Short input shaft for the wrist-bend reducer of a robot: it carries a belt pulley and turns the reducer's hub.

Measure from the blind end of the hub's bore. The bore is 8 mm with a flat 3.5 mm from the axis, and its mouth is at 17.5. The shaft then passes a fixed bush of 15 mm bore. The belt's centre line is at 36. The pulley has an 8 mm bore, its hub ends at 49.85 and its set screw is at 46.1, on the same side as the flat. Peak torque is 0.9 N m and the belt pulls with about 130 N. The reducer's bearings mustn't feel any press force during fitting. The shaft must come out again from the pulley's end, without drilling. 400 a year.

No press force is allowed, so the shaft slides into the hub and is held by retaining compound. Its inner 18 mm is ground to 7.98 mm, which leaves a film for the compound. A flat there, cut 0.02 mm deeper than the bore's, carries the torque. The rest is 7.99 mm, a close fit for the pulley. A second flat, 8 mm long at the outer end, seats the set screw.

The shaft is 49.85 mm long and ends flush with the pulley's hub. An M4 thread, 8 mm deep in that end, takes a puller once the bond has been warmed.

The belt pulls 18.5 mm beyond the hub's mouth: 130 × 18.5 = 2400 N mm, or about 52 MPa in the section with the flat. The torque adds 9 MPa of shear. Plain C45, turned, milled and ground, is enough without hardening.

CAD program (CadQuery, mm):

```python
"""J5 shaft, the input shaft of the wrist-bend reducer. z runs along it towards the pulley; the blind end of the hub's bore is at z = 54."""

import math
import cadquery as cq

PITCH = 0.7
TAP_DRILL = 3.3

SLIP = 0.02  # comes off a ground seat that slides in
TIGHT = 0.01  # comes off the pulley's seat, for a close sliding fit
SHAFT_FLAT = 0.5
PULLEY_FACE = 10.3
PULLEY_FLANGE = 1.2
PULLEY_HUB = 7.5
SET_SCREW_Z = -PULLEY_FACE / 2 - PULLEY_FLANGE - PULLEY_HUB / 2
BEAM_IN = 72
BELT_Z = 90
J5_SHAFT = 8
J5_SHAFT_Z, J5_SHAFT_END = 54, BELT_Z - SET_SCREW_Z + PULLEY_HUB / 2
EDGE = 0.4  # the lead-in at both ends
THREAD, THREAD_DEPTH = 4, 8


def spun(profile):
    """A turned outline (radius, z), revolved about z."""
    return cq.Workplane("XZ").polyline(profile).close().revolve(360, (0, 0), (0, 1))


def flat(z0, z1, deep):
    """The metal that comes off the +x side for a flat from z0 to z1."""
    return (
        cq.Workplane("XY", origin=(J5_SHAFT / 2 - deep, 0, z0))
        .box(deep + 1, 10, z1 - z0, centered=(False, True, False))
    )


hub_r = (J5_SHAFT - SLIP) / 2
pulley_r = (J5_SHAFT - TIGHT) / 2
shaft = spun([
    (0, J5_SHAFT_Z),
    (hub_r - EDGE, J5_SHAFT_Z),
    (hub_r, J5_SHAFT_Z + EDGE),
    (hub_r, BEAM_IN),
    (pulley_r, BEAM_IN),
    (pulley_r, J5_SHAFT_END - EDGE),
    (pulley_r - EDGE, J5_SHAFT_END),
    (0, J5_SHAFT_END),
])

# hub flat and pulley flat
shaft = shaft.cut(flat(J5_SHAFT_Z - 3, BEAM_IN, SHAFT_FLAT + SLIP))
shaft = shaft.cut(flat(J5_SHAFT_END - 8, J5_SHAFT_END + 3, SHAFT_FLAT))

# pull thread
core = TAP_DRILL / 2
deep = THREAD_DEPTH + 3 * PITCH
pull_thread = spun([
    (0, 0),
    (THREAD / 2, 0),
    (THREAD / 2, -THREAD_DEPTH),
    (core, -THREAD_DEPTH),
    (core, -deep),
    (0, -deep - core * math.tan(math.radians(20))),
]).translate((0, 0, J5_SHAFT_END))

result = shaft.cut(pull_thread)
```
